This part holds a rack panel to its rail and lets a finger release it. One design must serve both ends: 10,000 a year.

Datum: the panel window's outer edge and the panel's front face; x toward the rail, y rearward.

- **Window:** x 0 to −39.5, 25.5 mm high, in 1.2 mm sheet plus 0.07 mm powder per face. It must stay hidden.
- **Rail:** edge at x 12.5, front at y 3.6, 1.5 to 3 mm thick. The panel may sit 1.2 mm off sideways.
- **Travel:** 6 mm toward −x.
- **Spring:** bears at x −29.5, 7.5 to 13 N. Its 4.8 mm coils, 24.4 mm long overall, centre on x −34.2, y 7.1. As the latch is drawn they roll 2.5 mm toward +x and 1.5 mm deeper in it. Legs lean 22°; feet leave the middle 16 mm free.
- **Load:** 50 N on each latch, half of a 100 N outward pull on the panel.
- **Room:** y −4.4 to 23.6.

It goes in by hand from the front, and must ride over a rail met 2 mm off line.

One ABS moulding does it all. It is symmetrical about its middle, so half a turn suits the other end. The mould parts on that plane, and a slide forms the face and finger pocket.

The pawl tip sits at x 17.3: drawn back 6 mm, it clears the rail by the panel's 1.2 mm of play. A 2.4 mm ledge, square to the pull, lies at y 7.2, behind the thickest rail. A 35° wedge at its root presses the rail forward. The pawl's back slopes at 35° to y 20, starting about 3 mm inside the rail's edge. The pawl is cored, with a 1.8 mm web, to keep its walls even.

The 47 × 28 mm bezel covers the window at both ends of travel. The body, 24.8 mm wide, runs in the window.

A lip and a 1.4 mm snap leg with a 0.8 mm catch lie behind the sheet. The throat by the lip lets the latch tilt in. A 14 mm wide stop, between the spring's feet, ends the stroke.

The model, in CadQuery:

```python
"""Latch. Here x starts at the bezel's outer edge, which is x 6.5 in the brief; y is the brief's."""

from math import acos, atan2, copysign, cos, degrees, hypot, radians, sin, tan
import cadquery as cq

RACK_OPENING = 450
SHEET = 1.2
HEM_R = SHEET / 2
SIDE_PLAY = 1.2  # how far the panel may sit off sideways
CUTOUT_L = 39.5
HEM_T = 2 * (SHEET + HEM_R)
LATCH_X = 219
BEZEL_L, BEZEL_W, BEZEL_T, BEVEL, BEZEL_R = 47, 28, 2, 1.2, 1.5
POCKET_L, POCKET_W, POCKET_D, POCKET_LAND = 26.5, 20, 13, 8
POCKET_R, FLOOR_R, RIM_R, POCKET_DRAFT = 2, 1.2, 0.6, 2
TUB_W, TUB_D, WALL, RIB, EDGE_R, DRAFT = 24.8, 12.5, 1.5, 1.2, 0.5, 0.5
GUIDE_D, RECESS_D = 3, 1  # the tub's sides are thinned behind the band that runs in the cutout
STROKE, STOP_W = 6, 14  # the stop passes between the spring's feet
GAP = SHEET + 0.4  # lip and snap leg lie behind the coated sheet
GRIP, LEDGE = HEM_T + 3.6, 2.4  # the pawl hooks behind an EIA-310 rail 1.5 to 3 thick
WEDGE = 35  # from the pull; below the ledge it presses the rail forward against the panel
NOSE, SLOPE, HEEL_D, HEEL_L = 0.8, 35, 20, 3  # the pawl's lead-in finds a rail from 3 off centre
NECK_T, WEB = 2, 1.8  # the pawl's wall under the throat, and its middle web
THROAT_D = 4.4
THROAT_R = 1
SNAP_T = 1.4
SNAP_CATCH = 0.8
SNAP_R = 7
SNAP_BEVEL = 40  # the leg's end is bevelled along its swing, and so clears the sheet as it springs out
NOSE_X = RACK_OPENING / 2 - SIDE_PLAY + STROKE - LATCH_X  # drawn back, the nose clears the rail by the panel's sideways play
OUTER_X = WALL - POCKET_LAND  # the tub's outer wall, which rests on the cutout's outer edge
INNER_X = -POCKET_LAND - POCKET_L - WALL  # the tub's inner wall
EDGE_X = OUTER_X - CUTOUT_L  # the cutout's inner edge
STOP_X = EDGE_X + STROKE
TAPER = tan(radians(DRAFT))
WIRE = 0.8
COIL_R = 2
LEG = 8
BRIDGE_LEG = 6.1
BRIDGE_Y = 2.4
PLAY = 0.15
TIP = cq.Vector(EDGE_X + WIRE / 2, WIRE / 2)
BRIDGE = cq.Vector(INNER_X + BRIDGE_Y * tan(radians(POCKET_DRAFT)) - WIRE / 2, BRIDGE_Y)
ROOM_R = COIL_R + WIRE / 2 + PLAY


def turned(vector, angle):
    """The vector turned counterclockwise by an angle in degrees."""
    c, s = cos(radians(angle)), sin(radians(angle))
    return cq.Vector(c * vector.x - s * vector.y, s * vector.x + c * vector.y)


def coil_centre(travel):
    """Where the coils lie in the latch when it is drawn back by travel."""
    tip = TIP + cq.Vector(travel, 0)
    span, to_tip, to_bridge = BRIDGE - tip, hypot(LEG, COIL_R), hypot(BRIDGE_LEG, COIL_R)
    angle = acos((span.Length**2 + to_tip**2 - to_bridge**2) / (2 * span.Length * to_tip))
    return tip + turned(span.normalized(), degrees(angle)) * to_tip


COIL = coil_centre(0)
LEAN = degrees(atan2(COIL.x - TIP.x, COIL.y - TIP.y) - atan2(COIL_R, LEG))


def on_slope(y, inset=0):
    """The point at depth y on the pawl's sloping back, or inset from it."""
    return NOSE_X - inset / cos(radians(SLOPE)) - (y - GRIP - NOSE) * tan(radians(SLOPE)), y


def on_wedge(y, inset=0):
    """The point at depth y on the wedge that runs from the lip to the ledge, or inset from it."""
    return NOSE_X - LEDGE - inset / cos(radians(WEDGE)) - (GRIP - y) * tan(radians(WEDGE)), y


def on_snap(y, outset=0):
    """The point at depth y on the snap leg's inner face, or outset from it; it leans like the spring's legs."""
    return COIL.x - (ROOM_R + outset) / cos(radians(LEAN)) + (y - COIL.y) * tan(radians(LEAN)), y


def meet(point, direction, start, lean):
    """Where the line through point meets the one that rises from start and leans by an angle."""
    rise = turned(cq.Vector(0, 1), -lean)
    return point + direction * ((cq.Vector(start) - point).cross(rise).z / direction.cross(rise).z)


def outline(corners, inset=0, z=0):
    """The closed outline at height z through counterclockwise (point, fillet radius) corners, or inset from it."""
    points = [cq.Vector(point) for point, _ in corners]
    wire = cq.Workplane("XY", origin=(0, 0, z))
    for i, (_, radius) in enumerate(corners):
        u = (points[i] - points[i - 1]).normalized()
        v = (points[(i + 1) % len(points)] - points[i]).normalized()
        turn = atan2(u.cross(v).z, u.dot(v))
        corner = points[i] + turned(u + v, 90) * (inset / (1 + u.dot(v)))
        if radius:
            radius -= inset * copysign(1, turn)
        tangent = radius * tan(abs(turn) / 2)
        start, end = corner - u * tangent, corner + v * tangent
        wire = wire.lineTo(start.x, start.y) if i else wire.moveTo(start.x, start.y)
        if radius:
            middle = corner + (v - u).normalized() * (radius / cos(turn / 2) - radius)
            wire = wire.threePointArc((middle.x, middle.y), (end.x, end.y))
    return wire.close()


def drafted(corners, inset):
    """Half the tub's width of an outline that is inset at the tub's side."""
    wires = [outline(corners).val(), outline(corners, inset, TUB_W / 2).val()]
    return cq.Workplane(obj=cq.Solid.makeLoft(wires, True))


# The spring pocket's floor follows the coils, which roll deeper as the legs close.
fall = (coil_centre(STROKE) - COIL).normalized()
floor = COIL + turned(fall, 90) * ROOM_R
seat = [meet(floor, fall, start, lean)
        for start, lean in ((on_snap(0), LEAN), ((INNER_X, 0), POCKET_DRAFT))]
catch_x, knee = EDGE_X - SNAP_CATCH, on_snap(TUB_D, SNAP_T)
catch_y = (catch_x - on_snap(0, SNAP_T)[0]) / tan(radians(LEAN))
bevel_y = GAP + SNAP_CATCH * tan(radians(SNAP_BEVEL))
throat, nose, heel = (OUTER_X + EDGE_R, THROAT_D), on_slope(GRIP + NOSE), on_slope(HEEL_D)
back = (heel[0] - HEEL_L, HEEL_D)

# Tub with lip, cored pawl, snap leg and spring pocket
side = [
    ((OUTER_X, -BEZEL_T / 2), 0),
    ((OUTER_X, GAP), 0),
    (throat, THROAT_R),
    ((0, GAP), 0),
    (on_wedge(GAP), 0),
    (on_wedge(GRIP), EDGE_R),
    ((NOSE_X, GRIP), 0),
    (nose, EDGE_R),
    (heel, WALL),
    (back, WALL),
    ((OUTER_X, TUB_D), EDGE_R),
    (knee, SNAP_R),
    ((catch_x, catch_y), 0),
    ((catch_x, bevel_y), 0),
    ((EDGE_X, GAP), 0),
    (on_snap(GAP), 0),
    (seat[0], ROOM_R),
    (seat[1], ROOM_R),
    ((INNER_X, -BEZEL_T / 2), 0),
]
core = [(point, EDGE_R) for point in (
    (OUTER_X + EDGE_R, THROAT_D + NECK_T), (0, GAP + NECK_T), on_wedge(GAP + NECK_T, NECK_T),
    on_slope(GRIP + NECK_T, WALL), on_slope(HEEL_D - WALL, WALL), (back[0] + EDGE_R, HEEL_D - WALL),
    (OUTER_X + EDGE_R, TUB_D - NECK_T))]
recess = (
    cq.Workplane("XY", origin=(INNER_X + WALL, GUIDE_D, TUB_W / 2 - RECESS_D))
    .box(POCKET_L, TUB_D, RECESS_D, centered=False)
    .edges("|Z")
    .fillet(POCKET_R)
)
latch = drafted(side, TUB_W / 2 * TAPER).cut(drafted(core, -TUB_W / 2 * TAPER)).cut(recess)

# Stop that meets the cutout's inner edge at the end of the stroke
stop = (
    cq.Workplane("XY", origin=(STOP_X + RIB / 2, (GAP - BEZEL_T / 2) / 2, 0))
    .rect(RIB, GAP + BEZEL_T / 2)
    .extrude(STOP_W / 2, taper=DRAFT)
)
latch = latch.union(stop).mirror("XY", union=True)

# Web in the pawl
latch = latch.union(outline(core, -WALL / 2).extrude(WEB / 2, both=True))

# Rib that backs the stop
latch = latch.union(
    cq.Workplane("XY", origin=(STOP_X + RIB / 2, -EDGE_R, 0))
    .box(INNER_X - STOP_X, GAP, RIB, centered=(False, False, True))
)

# Bezel, its back drafted from the middle
bezel = (
    cq.Workplane("XZ", origin=(-BEZEL_L / 2, 0, 0))
    .rect(BEZEL_L, BEZEL_W)
    .extrude(BEZEL_T)
    .edges("|Y")
    .fillet(BEZEL_R)
    .faces("<Y")
    .edges()
    .chamfer(BEVEL)
    .cut(
        cq.Workplane("YZ")
        .polyline([(0, 0), (-TAPER * BEZEL_W, -BEZEL_W), (WALL, 0), (-TAPER * BEZEL_W, BEZEL_W)])
        .close()
        .extrude(-BEZEL_L)
    )
)

# Finger pocket
pocket = (
    cq.Workplane("ZX", origin=(-POCKET_LAND - POCKET_L / 2, -BEZEL_T, 0))
    .placeSketch(cq.Sketch().rect(POCKET_W, POCKET_L).vertices().fillet(POCKET_R))
    .extrude(POCKET_D, taper=POCKET_DRAFT)
    .faces(">Y")
    .edges()
    .fillet(FLOOR_R)
)
latch = latch.union(bezel).cut(pocket)
rim = latch.faces("<Y").val().innerWires()[0].Edges()
latch = latch.newObject(rim).fillet(RIM_R)

result = latch
```
